In a motor's holding brake, springs push an armature onto a disc and a 24 V magnet pulls it back. This is the magnet's iron and the brake's base. Datum: its seat z = 0; the pole face is at z = -25.

- Housing: bore 70, 3 deep; M5 × 30 screws on a 124 circle at 45°; room 141 across.
- Coil: ring 84.4 to 109.6, 17 long; leads go forward at (-6.5, 51.5).
- Eight springs 9.6 across, 20.2 long when fitted, 145 N each, over the armature's rim on the 124 circle, clear of the screws.
- Armature: 0.2 off the pole face, bore 68; pull wanted well above 1,190 N.
- Four spacers 10 across on the same circle at 0°; their M5 screws reach 12.2 into this part.
- Hub turning inside: 56 across, 60 at the pole face.
- Holding torque 39 N m; 2,500 a year.

The body has to carry flux and threads, so it is plain S235, turned from a sawn ring with the coil groove and holes milled. At 138 across it fits the room, and its 64 bore clears the hub by 2 mm at the pole face.

The coil groove runs from 84 to 110 and is 18 deep. It leaves an inner pole 10 wide, an outer one 14 wide and a back of 7, whose section at the inner pole is 2π × 42 × 7 = 1,850 mm².

The outer pole also takes everything on the 124 circle: eight spring pockets 10 × 20, four M5 threads under the spacers, and four screw holes with counterbores, so the heads stay below the pole face. A pocket 20 deep with the 0.2 gap gives the springs their fitted length.

A spigot 2 high centres the body in the housing. Zinc protects it, with fitting faces masked.

The model, in CadQuery:

```python
"""Brake magnet body. z = 0 on its back; the poles face -z."""

import math
import cadquery as cq

LEAD = 0.5  # lead-in chamfers
SPIGOT_PLAY = 0.08
PITCH = {3: 0.5, 4: 0.7, 5: 0.8, 8: 1.25}
CLEAR = {3: 3.4, 4: 4.5, 5: 5.5, 8: 9}
SINK = {4: (8, 4.4), 5: (10, 5.5), 8: (14, 9)}
POINT = 140  # drill point


def ring_of(count, d, start=0):
    turns = [math.radians(start + 360 * k / count) for k in range(count)]
    return [(d / 2 * math.cos(a), d / 2 * math.sin(a)) for a in turns]


PAD_X = -6.5
LIP_D = 70
BRAKE_D = 138
BRAKE_BORE = 64
MAGNET_BODY_L = 25
BRAKE_SPIGOT_L = 2
COIL_IN, COIL_OUT, COIL_L, COIL_LEAD_AT, COIL_LEAD_D = 84, 110, 18, (PAD_X, 51.5), 4.5
BRAKE_PCD = 124
BRAKE_SCREWS = ring_of(4, BRAKE_PCD, 45)
SPACERS = ring_of(4, BRAKE_PCD)
PLATE_SCREW_L = 30
SPRINGS, SPRING_POCKET = ring_of(8, BRAKE_PCD, 22.5), (10, 20)
AIR_GAP = 0.2
ARMATURE_T = 5.8
FIXED_T = 4.8
DISC_T = 7


def turned(section):
    """A ring or disc from its section (radius, z)."""
    return cq.Workplane("XZ").polyline(section).close().revolve(360, (0, 0), (0, 1))


def drill_depth(d, depth):
    return depth + 3 * PITCH[d]


def tip(d):
    return d / 2 / math.tan(math.radians(POINT / 2))


def tapped(d, depth):
    """A blind tapped hole up from z = 0, with its drilled run-out."""
    core, end = d - PITCH[d], drill_depth(d, depth)
    return turned([(0, 0), (d / 2 + 0.2, 0), (d / 2, 0.2), (d / 2, depth), (core / 2, depth), (core / 2, end), (0, end + tip(core))])


MAGNET_BODY_OUTSIDE = [((LIP_D - SPIGOT_PLAY) / 2 - LEAD, BRAKE_SPIGOT_L), ((LIP_D - SPIGOT_PLAY) / 2, BRAKE_SPIGOT_L - LEAD), ((LIP_D - SPIGOT_PLAY) / 2, 0),
                       (BRAKE_D / 2 - LEAD, 0), (BRAKE_D / 2, -LEAD), (BRAKE_D / 2, LEAD - MAGNET_BODY_L), (BRAKE_D / 2 - LEAD, -MAGNET_BODY_L)]
SPACER_L = AIR_GAP + ARMATURE_T + DISC_T
PLATE_TAP = PLATE_SCREW_L - FIXED_T - SPACER_L + 1.5

poles = cq.Workplane("XY", origin=(0, 0, -MAGNET_BODY_L))
spring_d, spring_depth = SPRING_POCKET
sink_d, sink = SINK[5]
spacer_hole = tapped(5, PLATE_TAP).val()

body = turned([(BRAKE_BORE / 2, BRAKE_SPIGOT_L), *MAGNET_BODY_OUTSIDE, (BRAKE_BORE / 2, -MAGNET_BODY_L)])
body = (
    body.cut(poles.circle(COIL_OUT / 2).circle(COIL_IN / 2).extrude(COIL_L))
    .cut(cq.Workplane(poles.plane).pushPoints(SPRINGS).circle(spring_d / 2).extrude(spring_depth))
    .cut(cq.Workplane(poles.plane).pushPoints(BRAKE_SCREWS).circle(CLEAR[5] / 2).extrude(MAGNET_BODY_L))
    .cut(cq.Workplane(poles.plane).pushPoints(BRAKE_SCREWS).circle(sink_d / 2).extrude(sink))
    .cut(cq.Workplane(poles.plane).pushPoints(SPACERS).eachpoint(lambda place: spacer_hole.moved(place), True))
    .cut(cq.Workplane(poles.plane).pushPoints([COIL_LEAD_AT]).circle(COIL_LEAD_D / 2).extrude(MAGNET_BODY_L))
)

result = body
```
